A stepper drives a ball screw through a small jaw coupling. Please design the half on the motor's side.

Datum: the shaft's shoulder, z = 0, positive towards the screw.
- Shaft: 4.99 mm, ending at z = 5.5, with a flat 2 mm from its axis from z = 0.5 to the tip.
- Rubber spider: four legs at right angles, 3.2 mm thick and 4.5 mm long, 13.8 mm across; its central ring is 8.6 mm in diameter.
- Opposite half: its face lies at z = 10.8, and its two jaws are 4.5 mm long and 14 mm across.
- Surrounding bore: 20 mm.

Torque is 0.12 N m both ways at up to 3,000 rpm. The coupling may have no backlash and may put no end thrust on the motor. The halves are joined blind, by sliding them together. 3,000 a year.

At 0.12 N m each of the two jaws carries about 10 N, so strength decides little. Aluminium 6061-T6 keeps the turning mass low. The hub is turned from bar at 14 mm diameter, to match the other half, and its jaws are then milled.

The body is 5.5 mm long and stops on the shaft's shoulder. The jaws add 4.5 mm and end at z = 10, which leaves 0.8 mm to the opposite face. The spider has the same 0.8 mm of end room, so length errors put no thrust on the motor.

The jaws' flanks leave 3 mm for legs of 3.2 mm. That squeeze of 0.2 mm takes out the backlash. Inside, the jaws are cut back to 9 mm to clear the spider's ring. Their ends have 0.5 mm lead-ins, so they find the legs in a blind joint.

The bore is reamed to 5 mm for the shaft. One radial M3 hole, halfway along the body, takes a set screw that bears on the flat.

CAD program (build123d, mm):

```python
"""Motor hub."""

from math import dist, sqrt
from build123d import *

EDGE, LEAD_IN = 0.3, 0.5  # chamfers
SET_M = 3
HUB_D, JAW_BORE, JAW_L, JAW_GAP = 14, 9, 4.5, 3
MOTOR_HUB_L = 5.5
MOTOR_SHAFT = 5
BLOCK_SQ = 35
UP = (Align.CENTER, Align.CENTER, Align.MIN)
CUT = Mode.SUBTRACT


def chamfered(corners):
    """The (diameter, z) points of a run of corners, with their chamfers worked out."""
    points = [corners[0][:2]]
    for before, (d, z, *size), after in zip(corners, corners[1:], corners[2:]):
        if not size:
            points.append((d, z))
            continue
        for to_d, to_z, *_ in (before, after):
            share = size[0] / dist((d / 2, z), (to_d / 2, to_z))
            points.append((d + (to_d - d) * share, z + (to_z - z) * share))
    return points + [corners[-1][:2]]


def half_section(outside, inside=None):
    """The sketch of a turned piece."""
    loop = outside + (inside or [(0, outside[0][1]), (0, outside[-1][1])])[::-1]
    with BuildSketch(Plane.XZ) as section:
        Polygon(*[(d / 2, z) for d, z in chamfered([loop[-1], *loop, loop[0]])[1:-1]], align=None)
    return section.sketch


def band(inner, outer, z, width):
    """The sketch of a plain ring or groove."""
    return half_section([(outer, z), (outer, z + width)], [(inner, z), (inner, z + width)])


def cross_hole(d, z, floor=0):
    """A radial hole from above, down to floor."""
    with Locations(Plane((0, floor, z), z_dir=(0, 1, 0))):
        Cylinder(d / 2, BLOCK_SQ / 2, align=UP, mode=CUT)


length = MOTOR_HUB_L
bore = MOTOR_SHAFT
jaws_at = 0

with BuildPart() as hub:
    with BuildSketch(Plane.XY.offset(length)), PolarLocations(JAW_GAP / sqrt(2), 2, jaws_at):
        Polygon((0, 0), (HUB_D, -HUB_D), (HUB_D, HUB_D), align=None)
    extrude(amount=JAW_L)
    chamfer(hub.edges().group_by(Axis.Z)[-1], LEAD_IN)
    revolve(band(JAW_BORE, HUB_D, length, JAW_L), Axis.Z, mode=Mode.INTERSECT)
    revolve(half_section([(HUB_D, 0, LEAD_IN), (HUB_D, length)], [(bore, 0, EDGE), (bore, length)]), Axis.Z)
    cross_hole(SET_M, length / 2)

result = hub.part
```
